- Lower end of a vertical electric cylinder. It clamps the cylinder to a deck from below, and holds a plain bush round the push tube.
- Datum: cylinder axis and underside of the 10 mm deck. The deck has a 43 mm hole, with 7 mm notches for four screws on a 51 mm circle.
- Above the deck stands the barrel: a 42 mm seat, 7 mm deep, and four M5 threads on that circle.
- Push tube: 30 mm. The nut on its top end is 32 mm across and comes down to 23 mm below the deck.
- Bush: 36 mm outside, 16 mm long, with a 40 mm flange; it must stay below the nut.
- A 60 mm load cell rises to 74 mm below the deck.
- Load: 1,600 N pulls the part up against the deck.
- Two a year.

The nut decides the length. It comes down to 23 mm under the deck, so I end the bush's seat at 34 mm, which leaves 11 mm, and the piece reaches 50 mm below the deck. The load cell still clears the screw heads by 19 mm. Above the seat the bore opens to 37 mm and gives the nut 2.5 mm all round.

A 41.96 mm spigot passes the deck and enters the barrel by 5 mm. So the barrel, not the deck's laser-cut hole, centres the bush. Spigot, outside and seat are turned in one chucking for the same reason.

Four long M5 screws pull the barrel down and this piece up, with the deck between them. The 62 mm body covers their heads and bears on some 1,280 mm² of deck: 1,600 / 1,280 = 1.25 MPa. 6061 is enough, hard anodised against wear.

CAD program (CadQuery, mm):

```python
"""Nose."""

import cadquery as cq

LEAD_IN = 0.5  # chamfer on shaft ends, spigots and seats

DECK_T = 10
BARREL_PCD = 51
SPIGOT_D = 42
NOSE_D, NOSE_L = 62, 50
NOSE_BUSH_D = 36
NOSE_BUSH_L = 16

result = (
    cq.Workplane("XY")
    .circle(NOSE_D / 2)
    .extrude(-NOSE_L)
    .faces(">Z")
    .chamfer(LEAD_IN)
    .faces(">Z")
    .workplane()
    .circle((SPIGOT_D - 0.04) / 2)
    .extrude(DECK_T + 5)
    .faces(">Z")
    .workplane()
    .circle(37 / 2)
    .cutBlind(NOSE_BUSH_L - NOSE_L - (DECK_T + 5))
    .faces("<Z")
    .workplane()
    .circle(NOSE_BUSH_D / 2)
    .cutBlind(-NOSE_BUSH_L)
    .faces("<Z or >Z")
    .edges()
    .chamfer(LEAD_IN)
    .faces("<Z")
    .workplane()
    .polarArray(BARREL_PCD / 2, 45, 360, 4)
    .hole(5.5)
)
```
